- Job: anchors the tension spring that turns a wrapping robot's front axle. The spring hangs on an M10 stud, and the lug holds that stud to the chassis.
- Datum: the stud's axis, which is level.
- Above it: the flat underside of a steel box tube, 27 mm over the axis. The tube is 160 mm wide, with a 3 mm wall. The lug hangs from this tube, close to its rear side.
- The stud passes square through the lug. A nut on each side, 16 mm across flats, sets the spring's tension.
- Load: a pull along the stud of 0.42 to 0.9 kN, rising and falling at every corner of a pallet.
- Indoors, dusty, painted with the chassis.
- 300 a year.

The pull acts square to the lug and 21 mm below its root, so the lug is a short plate in bending. I cut it by laser from 10 mm S235 and weld its top edge to a pad under the tube. At 50 mm width the root sees 900 N x 21 mm / 833 mm³ = 23 MPa, low enough for a load that repeats at every corner.

The tube is the weak spot: its wall is only 3 mm, and a lug welded straight to it would bend it. Shared evenly by the wall before and behind the lug, over 50 mm, that is about 900 N x 27 mm / 2 / 75 mm³ = 162 MPa. Of this, 86 MPa would come and go with the pull, more than the 70 to 80 MPa that such a weld stands for two million corners. So I ask the tube's designer for a pad of 6 mm S235 between tube and lug, 60 mm across the tube and 100 mm along it, welded all round, with one long edge at the tube's rear side and the lug at the middle of its length. Over 100 mm the wall sees about 900 N x 27 mm / 2 / 150 mm³ = 81 MPa, of which 43 MPa comes and goes. The pad itself, even if it bends on one side of the lug only, sees 900 N x 21 mm / 300 mm³ = 63 MPa, of which 34 MPa comes and goes. The lug's top edge meets the pad 21 mm over the axis.

An 11 mm hole lets the M10 stud slide while the nuts draw the spring up. The plate goes on 23 mm below the axis, which gives both nuts a full seat. The two lower corners are rounded to 15 mm. A bent bracket would add a press-brake step and gain nothing here.

The part in build123d (millimetres):

```python
"""Spring lug. The stud's axis is z, and y is up."""

from math import radians, sin, tan
from build123d import *

DECK_Z = 280
DECK_T = 6
UNDER = DECK_Z - DECK_T
FORK_H = 60
PAD_T = 6  # the pad between tube and lug, a piece of its own
SPRING_Z = 187
SPRING_LUG = (50, 44, 10)
CLEAR = {3: 3.4, 4: 4.5, 5: 5.5, 6: 6.6, 8: 9, 10: 11, 12: 13.5, 16: 17.5}
CUT = Mode.SUBTRACT


def outline(points, plane=Plane.XY):
    """A closed sketch through the corners; a third number rounds that corner."""
    ends, middles = [], []
    for before, corner, after in zip([points[-1], *points], points, [*points[1:], points[0]]):
        p, r = Vector(corner[:2]), corner[2] if len(corner) > 2 else 0
        a, b = (Vector(before[:2]) - p).normalized(), (Vector(after[:2]) - p).normalized()
        half = radians(a.get_angle(b)) / 2
        ends.append((p + a * (r / tan(half)), p + b * (r / tan(half))))
        middles.append(p + (a + b).normalized() * (r / sin(half) - r) if r else None)
    with BuildSketch(plane) as sketch:
        with BuildLine():
            for (start, end), middle, (onward, _) in zip(ends, middles, [*ends[1:], ends[0]]):
                if middle is not None:
                    ThreePointArc(start, middle, end)
                if (onward - end).length > 1e-6:
                    Line(end, onward)
        make_face()
    return sketch.sketch


def prism(points, z0, z1, plane=Plane.XY, mode=Mode.ADD):
    extrude(outline(points, plane.offset(z0)), z1 - z0, dir=plane.z_dir, mode=mode)


def rod(d, z0, z1, points=((0, 0),), plane=Plane.XY, mode=Mode.ADD):
    with Locations(plane), Locations(*[(x, y, (z0 + z1) / 2) for x, y in points]):
        Cylinder(d / 2, abs(z1 - z0), mode=mode)


def holes(d, points=((0, 0),), z0=-1, z1=30, plane=Plane.XY):
    rod(d, z0, z1, points, plane, CUT)


(w, h, t), top = SPRING_LUG, UNDER - FORK_H - PAD_T - SPRING_Z
with BuildPart() as part:
    prism([(-w / 2, top), (-w / 2, top - h, 15), (w / 2, top - h, 15), (w / 2, top)], 0, t)
    holes(CLEAR[10])

result = part.part
```
